Power leads run through the hollow hinge of a folding drone arm. When the arm folds by 102°, they are drawn about 82 mm over the edge of the hinge's bore. Please protect them there.

The edge belongs to an aluminium floor, 4 mm thick, with a 43 mm hole. Behind the floor, a carbon tube of 50 mm outside and 46 mm inside diameter is glued into a bore of 50.2 mm. Its end may stand off the floor by up to 2 mm. Nothing may protrude beyond the floor's outer face, since the two hinge halves close on it. Two leads of 6.5 mm and one of 4 mm pass, and so must their plug, 22 mm in diameter.

Folded several times a day, -20 to 50 °C. Each hinge has two such edges: 1,800 pieces a year.

The leads need a smooth, rounded edge that doesn't wear their silicone jackets. Acetal slides well without grease and turns cleanly. At this number, turning from tube and parting off is cheap and needs no mould.

No fastener is needed. A flange of 50 mm diameter and 2 mm thickness lies between the tube's end and the floor, so the tube holds the liner captive once it is glued. A neck of 42.9 mm fits the floor's hole and stops 0.2 mm short of its outer face, which keeps the liner out of the closing joint.

The bore is 37 mm. That leaves a neck wall of 2.95 mm, of which a 2.5 mm radius rounds the inner edge, nearly all that the wall allows. The plug still passes with 7.5 mm to spare all round.

The bore's other edge, toward the tube, stands 4.5 mm inward of the tube's inside, and the leads are drawn over it too. Left square, it could wear through their jackets, so it is rounded to a radius of 2 mm; the tube's end still has its full seat on the flange.

The model, in build123d:

```python
"""Hinge liner. Its flange lies captive between a tube's end and the floor of either hinge half."""

from build123d import *

TUBE_D = 50
HINGE_WAY = 43
LINER_T, LINER_BORE, LINER_R = 2, 37, 2.5  # the leads run over two rounded liners as the arm folds
LINER_BACK_R = 2  # rounds the bore's edge toward the tube
FLOOR_T = 4


def turned(points, axis=Axis.Z, mode=Mode.ADD):
    """Revolves an outline given as (radius, place along the axis)."""
    with BuildSketch(Plane.XZ) as outline:
        Polygon(*(points if axis == Axis.Z else [(x, r) for r, x in points]), align=None)
    revolve(outline.sketch, axis, mode=mode)


bore, neck, flange, top = LINER_BORE / 2, HINGE_WAY / 2 - 0.05, TUBE_D / 2, LINER_T + FLOOR_T - 0.2
with BuildPart() as liner:
    turned([(bore, 0), (flange, 0), (flange, LINER_T), (neck, LINER_T), (neck, top), (bore, top)])
    fillet(liner.edges().group_by(Axis.Z)[-1].sort_by(SortBy.LENGTH)[0], LINER_R)
    fillet(liner.edges().group_by(Axis.Z)[0].sort_by(SortBy.LENGTH)[0], LINER_BACK_R)

result = liner.part
```
